- Four lead batteries stand in a robot's tray. This part centres them without rattle as the robot drives over rubble; a metal frame below it catches them if they shift.
- Datum: x along the robot, y from its middle. The tray's frame runs from x = 135 to 560 and y = -152 to 152.
- Batteries: 196 x 131 mm, 10.9 kg each, centred at x = 243 and 452, y = ±76. They are lowered in from above and may swell with age.
- Frame below: windows of 202 x 137 mm round the same centres, which leave bars 7 to 15 mm wide to lie on.
- Two M6 rods rise at x = 215 and 480, y = 0. Each has a nut on the frame, 5.2 mm high and 11.5 across its corners.
- Possible traces of acid; -20 to +50 °C.
- One to a robot, 12 a year.

The part must give way, both to a swollen battery and to a new one pushed in from above. Closed-cell foam does that and doesn't soak up spilt liquid. It is cut flat by laser, so no tool is needed.

Its windows are 194 x 129 mm, so the foam presses each battery by 1 mm a side. The frame's windows are 3 mm wider than the battery on each side and act only as a stop in a hard jolt.

The outline matches the frame, to whose bars the foam is glued. Between the rows a strip 23 mm wide remains. The 14 mm holes for the rods' nuts leave 4.5 mm of foam on either side.

At 6 mm the foam is just thicker than the nuts, so they lie below its surface. It is the frame that keeps a shifted battery off them: it stops the battery 7.5 mm from the middle, and a nut reaches out only 5.8 mm.

The model, in CadQuery:

```python
"""Battery collar."""

import cadquery as cq

TRAY_X = (135, 560)
BATTERY = (196, 131, 170)
BATTERIES = [(243, -76), (243, 76), (452, -76), (452, 76)]
TIE_RODS = [(215, 0), (480, 0)]


def battery_windows(thickness, room, corner, rod_hole):
    length, width = BATTERY[0] + 2 * room, BATTERY[1] + 2 * room
    windows = (
        cq.Workplane("XY")
        .pushPoints(BATTERIES)
        .rect(length, width)
        .extrude(thickness)
        .edges("|Z")
        .fillet(corner)
    )
    return (
        cq.Workplane("XY")
        .center(sum(TRAY_X) / 2, 0)
        .rect(TRAY_X[1] - TRAY_X[0], 2 * 152)
        .extrude(thickness)
        .edges("|Z")
        .fillet(4)
        .cut(windows)
        .faces(">Z")
        .workplane(origin=(0, 0, 0))
        .pushPoints(TIE_RODS)
        .hole(rod_hole)
    )


def make_battery_collar():
    """Centres the batteries in the frame's windows, and passes the tie rods' jam nuts."""
    return battery_windows(6, -1, 5, 14)


result = make_battery_collar()
```
